A cap is needed for the top of a knee damper, to cover the return spring and wipe the moving 8 mm rod. Take the top face of the damper's neck as zero. The neck is 29.8 mm across outside and has an M27x1 thread, 9 mm deep. The spring, 23 mm across, rises out of the neck; its seat and retaining clip end at 12.1 mm when the rod is out. With the rod in, the eye on the rod's end comes down to 21.5 mm, and the fork round it to 26 mm. If the eye is taken off, the cap must hold the spring, which then pushes with about 37 N. Rain and dust reach the outside. The wiper is an O-ring of 7.5 x 1.5 mm. Make 1,500 a year.

Everything here is round except the grip for a spanner, so the cap is turned from 7075 bar and six flats are milled on it.

The height is squeezed from both ends. The clip reaches 12.1 mm and the eye comes down to 21.5. The roof's inner face lies at 13.7 mm and the top at 20, which leaves about 1.5 mm at each end. If the eye is off, the clip meets the roof and the spring stays in.

The inside is 23.6 mm wide, 0.3 mm clear of the spring all round. The thread is 7 mm long with a relief under the shoulder, so the 28.8 mm rim seats flat on the neck.

A boss above the roof carries the groove for the wiper, 10.6 mm across and 2 wide, round an 8.4 mm hole. Its outside forms the hexagon, 15 mm across flats.

The model, in CadQuery:

```python
"""Spring cap."""

import math

import cadquery as cq

RELIEF = 1.5
TOP_THREAD = 27
TOP_THREAD_L = 7
TOP_FLATS = 15
TOP_FLATS_Z = 15.2
SPRING_CAP_OUTSIDE = [(TOP_THREAD / 2 - 0.7, -TOP_THREAD_L), (TOP_THREAD / 2, 0.7 - TOP_THREAD_L), (TOP_THREAD / 2, 0), (14.4, 0), (14.4, 12), (12, TOP_FLATS_Z), (8.5, TOP_FLATS_Z), (8.5, 19.2), (7.7, 20)]
SPRING_CAP_INSIDE = [(4.2, 20), (4.2, 13.7), (11, 13.7), (11.8, 12.9), (11.8, 1.5 - TOP_THREAD_L), (12.4, -TOP_THREAD_L)]
SPRING_CAP_RELIEF = (TOP_THREAD / 2 - 0.7, -RELIEF, RELIEF)
WIPER_GROOVE = (5.3, 16, 2)


def turned(points):
    return cq.Workplane("XZ").polyline(points).close().revolve(360, (0, 0, 0), (0, 1, 0))


def groove(floor, z, width, mouth):
    return turned([(floor, z), (mouth, z), (mouth, z + width), (floor, z + width)])


# spanner flats
flats = (
    cq.Workplane("XY", origin=(0, 0, TOP_FLATS_Z))
    .circle(TOP_THREAD / 2)
    .polygon(6, TOP_FLATS / math.cos(math.radians(30)))
    .extrude(20)
)

result = (
    turned(SPRING_CAP_OUTSIDE + SPRING_CAP_INSIDE)
    .cut(groove(*SPRING_CAP_RELIEF, TOP_THREAD))
    .cut(groove(*WIPER_GROOVE, 1))
    .cut(flats)
)
```
